Between a robot's hull and its track, something must carry the sprocket shaft so that the reducer inside sees only torque; the place is wet and gritty, and 60 are needed a year. Measured outward from the hull's outer face, the 3 mm wall has a 70.4 mm bore, with the reducer's 70 mm recess, 5 mm deep, and four M8 threads on a 108 mm circle behind it; a frame plate with a 66.4 mm bore and four 9 mm holes on an 80 mm circle, turned 45° from those threads, begins at 71.5 mm, and the sprocket's hub at 124 mm. The shaft runs in two 6006 bearings (30 × 55 × 13) behind a 35 × 55 × 8 lip seal, and the track pulls with 2.56 kN at 170 mm.

The pull acts beyond both bearings, so I set them well apart: 81.5 mm between centres. The outer one then carries 2.56 × 165.5 / 81.5 = 5.2 kN.

Every main surface is round, so the housing is turned from 6061-T6 bar, drilled and anodised. A 70 mm spigot reaches 7 mm through the wall into the reducer's recess and lines the two up. The flange is 124 mm across and 12 mm thick.

The 92 mm body ends at the frame plate and gives it a face with four M8 threads, 16 mm deep. A 66 mm nose goes on through the plate and holds the outer bearing and seal in one 55 mm bore. Between the bearings the bore narrows to 49 mm, which leaves a 3 mm shoulder for each.

CAD program (FreeCAD, mm):

```python
"""Drive housing."""

import math
import FreeCAD as App
import Part
from FreeCAD import Vector

LEAD_IN = 0.5
PITCH = {3: 0.5, 4: 0.7, 5: 0.8, 6: 1.0, 8: 1.25, 10: 1.5, 12: 1.75, 20: 2.5}  # ISO metric coarse
CORE = {3: 2.5, 4: 3.3, 5: 4.2, 6: 5.0, 8: 6.8, 10: 8.5, 12: 10.2}  # tap drills
CLEAR = {3: 3.4, 4: 4.5, 5: 5.5, 6: 6.6, 8: 9.0, 10: 11.0, 12: 13.5, 20: 21.0}  # ISO 273 medium, but fine for M20


def sind(angle):
    return math.sin(math.radians(angle))


def cosd(angle):
    return math.cos(math.radians(angle))


def ring_of(radius, count, start=0):
    return [(radius * cosd(start + k * 360 / count), radius * sind(start + k * 360 / count)) for k in range(count)]


HULL_W = 440
TRACK_X = 390
PIN_L = 173
FRAME_U = PIN_L / 2
INNER_T = 12
FRAME_X = TRACK_X - FRAME_U - INNER_T
DRIVE_BEARING = (30, 55, 13)
DRIVE_L, DRIVE_NOSE, DRIVE_SPIGOT = FRAME_X - HULL_W / 2, 31, 7
DRIVE_FLANGE, DRIVE_BODY_D, DRIVE_PILOT_D, DRIVE_NOSE_D = (124, 12), 92, 70, 66
DRIVE_BOLTS, NOSE_BOLTS = ring_of(54, 4, 45), ring_of(40, 4)
DRIVE_BEARINGS_Z = (-2, DRIVE_L + 8)
NOSE_TAP = 16


def half_section(*corners):
    """The face of a turned piece from corners (r, z); a third number chamfers that corner."""
    points = []
    for before, corner, after in zip(corners[-1:] + corners[:-1], corners, corners[1:] + corners[:1]):
        here = Vector(corner[0], 0, corner[1])
        if len(corner) > 2:
            for other in (before, after):
                points.append(here + (Vector(other[0], 0, other[1]) - here).normalize() * corner[2])
        else:
            points.append(here)
    return Part.Face(Part.makePolygon(points + points[:1]))


def turned(*corners):
    return half_section(*corners).revolve(Vector(0, 0, 0), Vector(0, 0, 1), 360)


def bores(piece, mouths, d, depth):
    """Holes in the piece; each runs down the z of its mouth."""
    return piece.cut([Part.makeCylinder(d / 2, depth, mouth - Vector(0, 0, depth)) for mouth in mouths])


def drill_depth(size, depth):
    return depth + 2.5 * PITCH[size]


def tapped(piece, mouths, size, depth):
    """Blind tapped holes, with the tap drill's run-out and point."""
    r, floor = CORE[size] / 2, -drill_depth(size, depth)
    hole = turned((0, 0), (size / 2, 0), (size / 2, -depth), (r, -depth), (r, floor), (0, floor - 0.6 * r))
    return piece.cut([hole.translated(mouth) for mouth in mouths])


def on_top(points, z):
    return [Vector(x, y, z) for x, y in points]


seat, (inner, outer), width = DRIVE_BEARING[1] / 2, DRIVE_BEARINGS_Z, DRIVE_BEARING[2]
flange, body, tip = DRIVE_FLANGE[0] / 2, DRIVE_BODY_D / 2, DRIVE_L + DRIVE_NOSE
housing = turned((seat, -DRIVE_SPIGOT, LEAD_IN), (DRIVE_PILOT_D / 2, -DRIVE_SPIGOT, LEAD_IN), (DRIVE_PILOT_D / 2, 0), (flange, 0, LEAD_IN),
                 (flange, DRIVE_FLANGE[1], LEAD_IN), (body, DRIVE_FLANGE[1]), (body, DRIVE_L, LEAD_IN), (DRIVE_NOSE_D / 2, DRIVE_L),
                 (DRIVE_NOSE_D / 2, tip, 1), (seat, tip, LEAD_IN), (seat, outer), (seat - 3, outer), (seat - 3, inner + width),
                 (seat, inner + width))
housing = bores(housing, on_top(DRIVE_BOLTS, DRIVE_FLANGE[1]), CLEAR[8], DRIVE_FLANGE[1])
housing = tapped(housing, on_top(NOSE_BOLTS, DRIVE_L), 8, NOSE_TAP)

result = housing
Part.show(result)
```
